- Seven-inch propeller for a filming drone, turning clockwise seen from above. 600 a year.
- It sits on a grooved metal seat 11 mm across. An M5 stud stands 15.5 mm above the seat, threaded from 5 mm up. A 1 mm washer, 10 mm across, and a lock nut 6.2 mm high clamp it.
- Below, the motor's bell is 33 mm across. Nothing may hang lower than the seat.
- Sideways, the next rotor's axis is 197 mm away, and an aerial stands 95 mm from this one.
- Duty: 25 N of thrust at full throttle, 21,500 rpm, 0.30 N m. A hover needs about 2.8 N.
- Blades meet grass and twigs, and customers replace them by hand.
- Moulds must be simple two-part tools.

Customers will break these, so they must be cheap to repeat and alike in balance. That means moulding, and glass-filled nylon gives the blades stiffness.

Three blades share the 25 N, so each carries 8.3 N. Acting at about 65 mm radius, that is roughly 490 N mm at the hub's edge. The spin pulls far harder: at 21,500 rpm a blade of 2.3 g, with its centre of mass 41 mm out, tugs at the hub with about 480 N. Over the root's 18 mm² that is some 26 MPa, and the bending comes on top. Each blade therefore starts 2.6 mm thick and thins to 1 mm at the tip. Both edges keep a 0.6 mm land, which fills in the mould and stands a knock.

The sweep is 177.6 mm, which clears the aerial by over 6 mm. The blade angle falls from 25° at the root to 10.5° at the tip, a pitch of about 104 mm over the outer half. The widest part is 18 mm across in plan. Every section stays above the seat plane.

The hub is 13 mm across and 7 mm high. Washer and nut then end 1.3 mm below the stud's tip. Its bore is 5.1 mm, and between and above the blades its side narrows upwards by 0.1 mm in radius, to leave the upper half of the mould. Under the blades the lower half shapes that side, and there the same taper would be an undercut of up to 0.07 mm. So the side under each blade leans the other way at the same slope, drawing in towards the seat, where it lies 0.2 mm behind the rest. The ends of this recess slope by 5° or more, so that the mould halves close there without rubbing. Strength at full speed is to be tested.

The model, in build123d:

```python
"""Propeller CW."""

import functools
import math
from build123d import *

HUB_D, HUB_H, HUB_BORE, BLADES = 13, 7, 5.1, 3  # for an M5 shaft
BLADE_EDGE = 0.6  # land at both edges
BLADE_ROWS = [  # radius, leading edge y, trailing edge y, height of the leading edge, pitch angle, thickness
    (4.5, -4.2, 4.2, 5.5, 25, 2.6), (11.5, -6.8, 6.2, 6.6, 24, 2.4), (18.5, -8.2, 7.9, 7.3, 23, 2.25), (25.5, -8.85, 8.9, 7.6, 22, 2.1),
    (32.5, -9.1, 9.25, 7.6, 21.5, 2), (39.5, -9, 9.3, 7.6, 21, 1.85), (46.5, -8.65, 9.2, 7.5, 19.5, 1.75), (53.5, -8.05, 9.05, 7.3, 17.3, 1.6),
    (60.5, -7.2, 8.85, 7.1, 15.3, 1.5), (67.5, -6.1, 8.6, 6.9, 13.8, 1.4), (74.5, -4.6, 8.3, 6.7, 12.5, 1.3), (80.5, -2.7, 8, 6.5, 11.6, 1.2),
    (85.7, 0.3, 7.7, 6.2, 10.9, 1.1), (88.5, 4.6, 7.5, 5.7, 10.5, 1)]
AEROFOIL = [(0, 0), (0.06, 0.5), (0.16, 0.85), (0.32, 1), (0.55, 0.85), (0.8, 0.45), (1, 0)]  # along the chord, share of the thickness
UP = (Align.CENTER, Align.CENTER, Align.MIN)


def blade_section(radius, lead, trail, height, pitch, thick):
    """The aerofoil at one radius: three quarters of its thickness lie above the chord."""
    point = lambda share, lift: Vector(radius, lead + share * (trail - lead), height - share * (trail - lead) * math.tan(math.radians(pitch)) + lift)
    back = [point(s, BLADE_EDGE / 2 + 0.85 * t * (thick - BLADE_EDGE)) for s, t in AEROFOIL]
    face = [point(s, -BLADE_EDGE / 2 - 0.15 * t * (thick - BLADE_EDGE)) for s, t in AEROFOIL]
    shares = [s for s, _ in AEROFOIL]
    return Face(Wire([Edge.make_spline(back, parameters=shares), Edge.make_line(back[-1], face[-1]),
                      Edge.make_spline(face, parameters=shares), Edge.make_line(face[0], back[0])]))


@functools.cache
def make_propeller_cw():
    with BuildPart(mode=Mode.PRIVATE) as blade:
        loft([blade_section(*row) for row in BLADE_ROWS])
    _, lead, trail, height, pitch, _ = BLADE_ROWS[0]
    low = height - (trail - lead) * math.tan(math.radians(pitch))
    with BuildPart(mode=Mode.PRIVATE) as relief:  # under a blade the lower mould half shapes the hub's side, which draws in towards the seat
        with BuildSketch(Plane.YZ):  # its top runs inside the blade, its ends slope for the mould's shut-off
            Polygon((lead - 0.8, 0), (trail + 0.8, 0), (trail + 0.3, low), (lead - 0.3, height), align=None)
        extrude(amount=HUB_D)
        Cone(HUB_D / 2 - 0.2, HUB_D / 2 - 0.1, HUB_H, align=UP, mode=Mode.SUBTRACT)
    with BuildPart() as part:
        Cone(HUB_D / 2, HUB_D / 2 - 0.1, HUB_H, align=UP)
        with PolarLocations(0, BLADES):
            add(relief.part, mode=Mode.SUBTRACT)
            add(blade.part)
        Hole(HUB_BORE / 2)
    return part.part


result = make_propeller_cw()
```
